This is the last gear and output shaft of a hobby servo, 100,000 a year, running in grease at 2.45 N m stall with 98 N across its tip. Heights are from the case's top face: bearings of 6 mm bore sit at -4.4 to -1.4 and 9.1 to 12.6, a 0.8 mm sealing ring runs on the shaft up to 13.6, and horns with 25 teeth, 5.9 across, fit from 14.2 to 18.7 under an M3 screw 6 mm deep. A 13-tooth pinion (module 0.4, 20 degrees, shift +0.4) drives it at 3.23 : 1 on 11 mm centres between 1.95 and 6.55, with a 15.1 mm wheel above it up to 8.85; a D-shaped insert, 4.3 across with its flat 1.5 from the axis, enters the lower end up to -2.2; and lugs must stop it 100 degrees to either side, with faces 71 degrees from the pinion's side, below 1.6 outside radius 6.15 and above 6.45 outside radius 6.9.

Teeth, stop and spline in one piece can't be hobbed through, so the gear is metal injection moulded, tapped and case-hardened. The journals are then ground to 5.98 mm and the whole is nickel plated.

The ratio gives 42 teeth, with a shift of -0.4 to match the pinion. The face is 4.2 mm wide: 292 N of tooth force makes about 620 MPa at the root. Both faces are cored to a 1.6 mm web and the shaft has a core hole 2.8 mm across from below, which keeps the sections even for sintering.

Between the journals runs a 6.6 mm collar. It bears on the lower bearing, stands 0.2 mm short of the upper one and passes the neighbouring wheel by 0.17 mm.

An 18-degree dog stands out of both faces, opposite the pinion, in teeth that never mesh. At each end of travel it meets a lower and an upper lug on 9.5 mm2 together, 35 MPa at stall. At the spline's root, round the M3 thread, torsion is about 93 MPa.

The part in FreeCAD (millimetres):

```python
"""Output gear."""

import math

import FreeCAD as App
import Part
from FreeCAD import Vector


class Teeth:
    def __init__(self, module, count, shift, backlash):
        self.module = module
        self.count = count
        self.shift = shift
        self.backlash = backlash

    @property
    def pitch_r(self):
        return self.module * self.count / 2

    @property
    def tip_r(self):
        return self.pitch_r + self.module * (1 + self.shift)

    @property
    def root_r(self):
        return self.pitch_r - self.module * (1.25 - self.shift)


PRESSURE_ANGLE, BACKLASH, SHIFT = 20, 0.015, 0.4
OUTPUT_WHEEL = Teeth(0.4, 42, -SHIFT, BACKLASH)
DRAFT = 0.6
LEAD_IN = 0.3
END_PLAY = 0.1
FACE_ROOM = 0.35
PLATE_Z, PLATE_T = -3.5, 2.1  # underside and thickness of the plate that holds the lower bearing, flush with its top
PLATE_TOP = PLATE_Z + PLATE_T
GEAR_1_Z = -1.15
WHEEL_1_H = 1.2
WHEEL_2_H = 1.2
WHEEL_2_Z = GEAR_1_Z + WHEEL_1_H + FACE_ROOM
PINION_3_Z = WHEEL_2_Z + WHEEL_2_H + FACE_ROOM
LOWER_BEARING = (6, 12, 3)
LOWER_BEARING_Z = PLATE_TOP - LOWER_BEARING[2]
UPPER_BEARING_Z = 9.1
OUTPUT_WHEEL_Z, OUTPUT_WHEEL_H, OUTPUT_COLLAR_D = PINION_3_Z, 4.2, 6.6
OUTPUT_RIM_D, OUTPUT_WEB_T, OUTPUT_WEB_DRAFT = 13.4, 1.6, 10  # the wheel is cored from both faces
OUTPUT_CORE_D = 2.8  # and the shaft from below
RING_RELIEF = 0.2  # the insert sits this far up from the shaft's lower end
SPLINE_TEETH, SPLINE_D, SPLINE_ROOT_D, SPLINE_LAND = 25, 5.9, 5.3, 0.18  # 25T servo horn standard
SPLINE_Z, SPLINE_TOP, SPLINE_CHAMFER, SPLINE_DRAFT = 13.9, 18.7, 0.5, 0.25
JOURNAL_D, JOURNAL_END_D = 5.98, 5.92  # 5.99 with its nickel, it slides into both bearings; the upper end leads the O-ring on
COLLAR_Z = UPPER_BEARING_Z - 2 * END_PLAY
HORN_THREAD, HORN_THREAD_DEPTH, HORN_DRILL, HORN_DRILL_DEPTH, HORN_SINK_D = 3, 6, 2.5, 7.5, 3.8  # M3 horn screw
DOG_R, DOG_ANGLE, DOG_ZS = 8.4, 18, (-1.15, 8.7)
INSERT_D = 4.3
INSERT_FLAT_Y = 1.5
INSERT_H = 2
INSERT_Z = LOWER_BEARING_Z + RING_RELIEF


def polar(r, degrees, z=0):
    return Vector(r * math.cos(math.radians(degrees)), r * math.sin(math.radians(degrees)), z)


def turned(points):
    """Something round about the Z axis, from half its section as (radius, z)."""
    outline = [Vector(r, 0, z) for r, z in points]
    face = Part.Face(Part.makePolygon(outline + outline[:1]))
    return face.revolve(Vector(0, 0, 0), Vector(0, 0, 1), 360)


def half_tooth(teeth, r):
    """Half the angle that an involute tooth covers at radius r, in degrees."""
    angle = math.radians(PRESSURE_ANGLE)
    roll = math.acos(min(1, teeth.pitch_r * math.cos(angle) / r))
    thickness = teeth.module * (math.pi / 2 + 2 * teeth.shift * math.tan(angle)) - teeth.backlash
    return math.degrees(thickness / (2 * teeth.pitch_r) + math.tan(angle) - angle - math.tan(roll) + roll)


def flank(teeth, tip_r):
    """One flank from root to tip, as (radius, angle from the tooth's middle)."""
    start = max(teeth.pitch_r * math.cos(math.radians(PRESSURE_ANGLE)), teeth.root_r + 0.3 * teeth.module)
    involute = [(r, half_tooth(teeth, r)) for r in (start, (start + tip_r) / 2, tip_r)]
    foot = 0.6 * involute[0][1] + 0.4 * 180 / teeth.count
    return [(teeth.root_r, foot), *involute]


def toothed(teeth, z=0):
    """The outline of a spur gear, one tooth on +x."""
    side, pitch = flank(teeth, teeth.tip_r), 360 / teeth.count
    edges = []
    for k in range(teeth.count):
        middle = k * pitch
        rising, falling = ([polar(r, middle + way * a, z) for r, a in side] for way in (-1, 1))
        edges += [
            Part.LineSegment(rising[0], rising[1]).toShape(),
            Part.Arc(rising[1], rising[2], rising[3]).toShape(),
            Part.Arc(rising[3], polar(teeth.tip_r, middle, z), falling[3]).toShape(),
            Part.Arc(falling[3], falling[2], falling[1]).toShape(),
            Part.LineSegment(falling[1], falling[0]).toShape(),
            Part.LineSegment(falling[0], polar(side[0][0], middle + pitch - side[0][1], z)).toShape(),
        ]
    return Part.Face(Part.Wire(edges))


def d_shape(d, flat_y, z, height):
    """A cylinder with one flat, toward +y."""
    cylinder = Part.makeCylinder(d / 2, height, Vector(0, 0, z))
    return cylinder.cut(Part.makeBox(d, d, height, Vector(-d / 2, flat_y, z)))


def spline_outline(z, less=0):
    pitch = 360 / SPLINE_TEETH
    land = math.degrees(SPLINE_LAND / SPLINE_D)
    tooth = [(SPLINE_ROOT_D, land - pitch / 2), (SPLINE_D, -land), (SPLINE_D, land), (SPLINE_ROOT_D, pitch / 2 - land)]
    points = [polar(d / 2 * (1 - 2 * less / SPLINE_D), k * pitch + a, z) for k in range(SPLINE_TEETH) for d, a in tooth]
    return Part.makePolygon(points + points[:1])


def output_blank(stock=0):
    """The output gear as it is moulded, with this much on its journals. Its origin lies on its axis, level with the case's top face."""
    journal_r, collar_r = JOURNAL_D / 2 + stock, OUTPUT_COLLAR_D / 2
    wheel_top, coring = OUTPUT_WHEEL_Z + OUTPUT_WHEEL_H, (OUTPUT_WHEEL_H - OUTPUT_WEB_T) / 2

    # the cored wheel, and the dog, which lies in teeth that never mesh
    wheel = toothed(OUTPUT_WHEEL, OUTPUT_WHEEL_Z).extrude(Vector(0, 0, OUTPUT_WHEEL_H))
    rim_r = OUTPUT_RIM_D / 2
    web_r = rim_r - coring * math.tan(math.radians(OUTPUT_WEB_DRAFT))
    wheel = wheel.cut(Part.makeCone(rim_r, web_r, coring, Vector(0, 0, OUTPUT_WHEEL_Z)))
    wheel = wheel.cut(Part.makeCone(web_r, rim_r, coring, Vector(0, 0, wheel_top - coring)))
    dog = Part.makeCylinder(DOG_R, DOG_ZS[1] - DOG_ZS[0], Vector(0, 0, DOG_ZS[0]), Vector(0, 0, 1), DOG_ANGLE)
    dog.rotate(Vector(0, 0, 0), Vector(0, 0, 1), 180 - DOG_ANGLE / 2)

    # two journals with a collar between them
    shaft = turned([(0, SPLINE_Z), (JOURNAL_END_D / 2, SPLINE_Z), (journal_r, SPLINE_Z - LEAD_IN), (journal_r, COLLAR_Z), (collar_r, COLLAR_Z), (collar_r, PLATE_TOP),
                    (journal_r, PLATE_TOP), (journal_r, LOWER_BEARING_Z + LEAD_IN + stock), (JOURNAL_D / 2 - LEAD_IN, LOWER_BEARING_Z), (0, LOWER_BEARING_Z)])
    insert_top = INSERT_Z + INSERT_H
    core_h = COLLAR_Z - insert_top
    core_r = OUTPUT_CORE_D / 2

    spline = Part.makeLoft([spline_outline(SPLINE_Z), spline_outline(SPLINE_TOP, (SPLINE_TOP - SPLINE_Z) * math.tan(math.radians(SPLINE_DRAFT)))], True, True)
    spline = spline.cut(turned([(SPLINE_D / 2 - SPLINE_CHAMFER, SPLINE_TOP), (SPLINE_D / 2, SPLINE_TOP - SPLINE_CHAMFER), (SPLINE_D / 2, SPLINE_TOP)]))

    gear = wheel.fuse(dog).fuse(shaft).fuse(spline).removeSplitter()
    gear = gear.cut(d_shape(INSERT_D, INSERT_FLAT_Y, LOWER_BEARING_Z, insert_top - LOWER_BEARING_Z))
    return gear.cut(Part.makeCone(core_r, core_r - core_h * math.tan(math.radians(DRAFT)), core_h, Vector(0, 0, insert_top)))


sink_depth = (HORN_SINK_D - HORN_THREAD) / 2  # 90 degree countersink
horn_hole = turned([(0, SPLINE_TOP), (HORN_SINK_D / 2, SPLINE_TOP), (HORN_THREAD / 2, SPLINE_TOP - sink_depth),
                    (HORN_THREAD / 2, SPLINE_TOP - HORN_THREAD_DEPTH), (HORN_DRILL / 2, SPLINE_TOP - HORN_THREAD_DEPTH),
                    (HORN_DRILL / 2, SPLINE_TOP - HORN_DRILL_DEPTH), (0, SPLINE_TOP - HORN_DRILL_DEPTH)])

result = output_blank().cut(horn_hole)
Part.show(result)
```
